A quadcopter's boards stand on this plate, which also presses on its two arms from above. Take the centre of the flight boards as datum, nose toward −y: 9.9 mm clamp sleeves come up at (±24, 0) under 12.2 mm bolt heads, M3 lock screws may pass at (±14.5, 0), and a central slot of 18 × 4.4 mm, long in x, stays open. Flight boards use squares of 20 (M3), 25.5 (M2) and 30.5 mm (M3); a video transmitter uses M2 squares of 20 and 25.5 mm centred on (0, 39.6). Standoffs of 3.5 mm, screwed from below with M2, stand at (±10.1, 20) and (±8.3, 61). The first pair can pass down 22 N from the battery; where owners leave it out, the last pair passes down 11 N. The arm roots support the plate only to y 11.2. We need 500 a year, insulating, because bare solder joints sit close above.

Most of this plate is a hole pattern, so the work lies in keeping material round the holes and removing it elsewhere. It is milled from 2 mm glass-cloth phenolic sheet, which does not conduct.

The battery load bends it most when the standoffs at y 20 are left out: 11 N × 46 mm = 506 N·mm at the board screws at y 15.25. About 21 mm of width remains there beside the window and screw holes, so the stress is 506 / (21 × 2² / 6), or 36 MPa. That allows a lattice of triangular windows down the middle.

Round lobes of 10.7 mm radius surround the 10 mm sleeve holes and give the bolt heads a full seat. Behind the flight boards the outline follows the transmitter's outer screws and draws in to 23.2 mm between them. Two ears at the tail carry the last standoffs. M2 holes are 2.2 mm and M3 holes 3.2 mm.

The model, in build123d:

```python
"""Middle plate."""

from math import radians, sin, tan
from build123d import *

PLATE_T = 2
M2_CLEAR = 2.2
M3_CLEAR = 3.2
STACK_PATTERNS = ((20, M3_CLEAR), (25.5, M2_CLEAR), (30.5, M3_CLEAR))  # flight controller squares and their holes
VTX_PATTERNS, VTX_Y = (20, 25.5), 39.6  # video transmitter squares, M2
BOLT_X = 24
LOCK_X = 14.5  # spare M3 holes; they go on through arm and bottom plate
SLOT_L, SLOT_W = 18, 4.4
REAR_POST = (8.3, 61)
MIDDLE_POST = (10.1, 20)  # clears a 36 x 36 board; for a larger one on the 30.5 pattern this pair is taken out
CLAMP_R = 10.7
CLAMP_LOBE = [(BOLT_X + CLAMP_R, -CLAMP_R, CLAMP_R), (BOLT_X + CLAMP_R, CLAMP_R, CLAMP_R)]
MIDDLE_EDGE = [(0, -9, 4), (10.5, -15, 4), (14.5, -20.2, 3.2), (18.8, -17, 3.2), (19.6, -CLAMP_R, 3), *CLAMP_LOBE,
               (20.6, CLAMP_R, 1.5), (18.4, 17.2, 4), (14.9, 21.5, 5), (15.4, 27.8, 3), (11.6, 33, 12), (11.6, 46, 10),
               (16.2, 52.5, 2.6), (10.6, 57, 4), (11.6, 64, 3), (5.5, 64, 2), (4, 61.5, 2), (0, 61.5, 0)]
DECK_WINDOWS = [[(0, 8.8, 1.5), (7, 17.5, 1.2), (0, 17.5, 0)],
                [(0, 21.8, 0), (6.5, 21.8, 1.2), (0, 30.3, 1.2)],
                [(0, 37.3, 1.2), (6.5, 46, 1.2), (0, 46, 0)],
                [(0, 50, 0), (6.5, 50, 2), (6.5, 57, 2), (0, 57, 0)]]
DECK_SIDE_WINDOW = [(8, 26, 1.2), (8, 42, 1.2), (2.2, 34, 1.5)]
NUT_HOLE_D = 10


def outline(corners):
    """A face through corners (x, y, radius), each rounded by its radius."""
    points = [Vector(x, y) for x, y, _ in corners]
    edges, ends = [], []
    for before, here, after, (_, _, r) in zip(points[-1:] + points, points, points[1:] + points[:1], corners):
        a, b = (before - here).normalized(), (after - here).normalized()
        half = radians(abs(a.get_angle(b))) / 2
        ends.append((here + a * (r / tan(half)), here + b * (r / tan(half))))
        if r:
            edges.append(Edge.make_three_point_arc(ends[-1][0], here + (a + b).normalized() * (r / sin(half) - r), ends[-1][1]))
    edges += [Edge.make_line(p, q) for (_, p), (q, _) in zip(ends, ends[1:] + ends[:1]) if (q - p).length > 1e-6]
    face = Face(Wire(edges))
    return face if face.normal_at().Z > 0 else -face


def flipped(corners):
    return [(-x, y, r) for x, y, r in corners]


def symmetric(half):
    """The whole face of a half outline that starts and ends on the centre line."""
    whole = half + flipped(half[-2:0:-1])
    return outline([c for c in whole if c[0] or c[2]])


def pair(x, y):
    return [(x, y), (-x, y)]


with BuildPart() as plate:
    with BuildSketch():
        add(symmetric(MIDDLE_EDGE))
        add([symmetric(window) for window in DECK_WINDOWS], mode=Mode.SUBTRACT)
        add([outline(DECK_SIDE_WINDOW), outline(flipped(DECK_SIDE_WINDOW))], mode=Mode.SUBTRACT)
        SlotOverall(SLOT_L, SLOT_W, mode=Mode.SUBTRACT)
    extrude(amount=PLATE_T)
    with Locations(*pair(BOLT_X, 0)):
        Hole(NUT_HOLE_D / 2)
    with Locations(*pair(LOCK_X, 0)):
        Hole(M3_CLEAR / 2)
    for side, hole in STACK_PATTERNS:
        with GridLocations(side, side, 2, 2):
            Hole(hole / 2)
    for side in VTX_PATTERNS:
        with Locations((0, VTX_Y)), GridLocations(side, side, 2, 2):
            Hole(M2_CLEAR / 2)
    with Locations(*pair(*MIDDLE_POST), *pair(*REAR_POST)):
        Hole(M2_CLEAR / 2)

result = plate.part
```
